A welding robot arm of 190 kg in all stands on this plate, which joins its pedestal to four levelling feet. Measured from the centre of the top face, the pedestal's foot is 232 mm square, with 12 mm cut off its corners, and has clearance holes for M16 × 35 screws on a 190 mm square; it is 18 mm thick under their heads. Below the plate, four round blocks 76 mm across are centred on a 480 mm square. Each has four clearance holes for M6 on a 60 mm circle, in line with the plate's sides, and an M20 stem that rises through block and plate. At full acceleration the arm tips with 750 N m, and floor anchors run down the stems. The stand may cover 650 × 650 mm of workshop floor, among dust and spatter. We need 60 a year.

The plate must carry bending between pedestal and feet, and hold threads for both. I cut it by laser from 20 mm mild steel, then drill and tap it; powder paint keeps rust off.

Tipping over a corner puts 750 / 0.679 + 190 × 9.81 / 4 = 1,570 N on one foot, 184 mm from the pedestal's cut corner. Across the 509 mm wide section there, that is 9 MPa. Strength would allow a thinner plate, but the M16 screws reach 17 mm into it, and 20 mm gives them full thread without nuts below. The plate's 52 kg also helps the arm to stand free: 52 × 9.81 × 0.24 = 122 N m.

It is 580 mm square with 50 mm cut off each corner. The stems pass through 22 mm holes, so only the blocks' threads guide them.

CAD program (build123d, mm):

```python
"""Stand plate."""

from build123d import *

CLEARANCE = {3: 3.4, 4: 4.5, 5: 5.5, 6: 6.6, 8: 9, 10: 11, 12: 13.5, 16: 17.5, 20: 22}
STAND = 580
STAND_THICK = 20
STAND_CORNER = 50
FEET_SPAN = 480
STEM = 20
BLOCK_CIRCLE = 60
FOOT_BOLTS = 190
DOWN = (Align.CENTER, Align.CENTER, Align.MAX)


def spaced(count, first=0):
    return [first + 360 * k / count for k in range(count)]


def ring(circle, angles, z=0, turn=Location()):
    """Places on a bolt circle. The z axis of every place points out of the metal."""
    return [Rot(0, 0, a) * Pos(circle / 2, 0, z) * turn for a in angles]


def corners(wide, high, z=0):
    return [Pos(x * wide / 2, y * high / 2, z) for x in (-1, 1) for y in (-1, 1)]


def holes(places, d, depth):
    with Locations(*places):
        Cylinder(d / 2, depth, align=DOWN, mode=Mode.SUBTRACT)


STEMS = corners(FEET_SPAN, FEET_SPAN)
BLOCK_THREADS = [stem * screw for stem in STEMS for screw in ring(BLOCK_CIRCLE, spaced(4))]
FOOT_SCREWS = corners(FOOT_BOLTS, FOOT_BOLTS)

with BuildPart() as plate:
    with BuildSketch(Plane.XY.offset(-STAND_THICK)) as square:
        Rectangle(STAND, STAND)
        chamfer(square.vertices(), STAND_CORNER)
    extrude(amount=STAND_THICK)
    holes(FOOT_SCREWS, 16, STAND_THICK)
    holes(STEMS, CLEARANCE[STEM], STAND_THICK)
    holes(BLOCK_THREADS, 6, STAND_THICK)

result = plate.part
```
